An air drill's aluminium handle turns cold, because the exhaust runs down inside it. Design the cover that the hand holds.

Measure from the handle's base plane and the hose inlet's axis. The handle is a full oval. At the base it reaches 35.5 mm in front of the axis and 16 behind, and is 26.4 wide. At 14 mm up the figures are 32, 13.5 and 26.2; at 30 mm up, 31, 12.5 and 26; at 48 mm up, 29.5, 11.5 and 25.4; at 66 mm up, 27.5, 10.5 and 24.8. Higher up, the bare neck swells out along a curve, about 58 mm up in front and 75 behind. Each side has a casting recess about 10 mm wide and 43 high, which must be covered. The base itself must stay free for the exhaust outlet.

The user pushes with 200 N and holds against 5 Nm, often with oily hands. We need 20,000 a year.

The cover has to insulate, resist oil and stay put under a twisting hand. Nitrile rubber does all three. It is pressed round a core, and because the handle widens steadily toward its foot, the core has no undercut there.

I hold it by stretch alone. The inside is 0.4 mm smaller than the handle all round, about 2.5 mm in a girth of more than 100, or some 2%. The outside stands 1.9 mm proud of the handle, thick enough to bridge the casting recesses.

The upper edge follows the neck's curve just below the swelling. The foot stops 0.8 mm above the base, so it can't foul the outlet. A bead there, 2 mm wide and 0.4 high, stiffens the free edge. The handle's own flare shows through and keeps the hand from sliding off. Each side has a smooth panel of 10 × 34 mm, sunk 0.3 mm.

The part in FreeCAD (millimetres):

```python
"""Grip. In the base's frame. Moulded smaller than the handle and stretched on; its outside is drawn as fitted, without the mould's leather grain"""

import FreeCAD as App
import Part
from FreeCAD import Vector
from math import cos, radians, sin

BARREL_HALF = 20.8
RAKE, INLET_AT = 11, Vector(74.8, -108, 0)
BASE = App.Placement(INLET_AT, App.Rotation(Vector(0, 0, 1), RAKE) * App.Rotation(Vector(1, 0, 0), -90))
HANDLE = [(0, -35.5, 16, 13.2, 3), (14, -32, 13.5, 13.1, 3.2), (30, -31, 12.5, 13, 3.4), (48, -29.5, 11.5, 12.7, 3.7), (66, -27.5, 10.5, 12.4, 4), (84, -26.5, 10, 12.1, 4)]
BACK_FULLNESS = 2.8  # 2 is an ellipse
GRIP_WALL, GRIP_STRETCH, GRIP_FOOT, GRIP_PANEL, GRIP_PANEL_AT = 1.9, 0.4, 0.8, (10, 34), (-13, 34)
BEAD_H, BEAD_W = 0.4, 2  # round the foot of the grip
GRIP_EDGE = [(83, -29), (71, -32.5), (58, -37.5), (48, -43), (43, -48), (38, -55), (30, -61)]


def polar(r, angle):
    return r * cos(radians(angle)), r * sin(radians(angle))


def oval(height, front, back, half, fullness, grow=0):
    """A section of the handle, fuller than an ellipse, in the base's frame."""
    points = []
    for c, s in (polar(1, 90 + 11.25 * k) for k in range(32)):
        n = fullness if c < 0 else BACK_FULLNESS
        reach = (abs(c) ** n + abs(s) ** n) ** (-1 / n)
        points.append(Vector((front + back) / 2 + ((back - front) / 2 + grow) * reach * c, (half + grow) * reach * s, height))
    curve = Part.BSplineCurve()
    curve.interpolate(Points=points, PeriodicFlag=True, Parameters=list(range(33)))
    return Part.Wire([curve.toShape()])


def handle(grow=0):
    return Part.makeLoft([oval(*row, grow) for row in HANDLE], True, False, False, 8)


def under_grip():
    """All that lies below the grip's upper edge."""
    points = [Vector(x, y, -BARREL_HALF) for x, y in GRIP_EDGE]
    edge = Part.BSplineCurve()
    edge.interpolate(Points=points)
    sides = Part.makePolygon([points[-1], Vector(25, -135, -BARREL_HALF), Vector(110, -135, -BARREL_HALF), points[0]])
    outline = Part.Wire([edge.toShape()] + sides.Edges)
    zone = Part.Face(outline).extrude(Vector(0, 0, 2 * BARREL_HALF))
    zone.Placement = BASE.inverse()
    return zone


def slab(half_height):
    return Part.makeBox(200, 200, 2 * half_height, Vector(-100, -100, -half_height))


bead = handle(GRIP_WALL + BEAD_H).common(slab(GRIP_FOOT + BEAD_W))

# a smooth panel
width, height = GRIP_PANEL
x, z = GRIP_PANEL_AT
panel = Part.makeBox(width, 2 * BARREL_HALF, height, Vector(x - width / 2, -BARREL_HALF, z - height / 2))
panel = panel.makeFillet(1.5, [e for e in panel.Edges if e.BoundBox.YLength > 1])
panel = panel.cut(handle(GRIP_WALL - 0.3))

result = handle(GRIP_WALL).fuse(bead)
result = result.common(under_grip())
result = result.cut(handle(-GRIP_STRETCH))
result = result.cut(slab(GRIP_FOOT))
result = result.cut(panel)
Part.show(result)
```
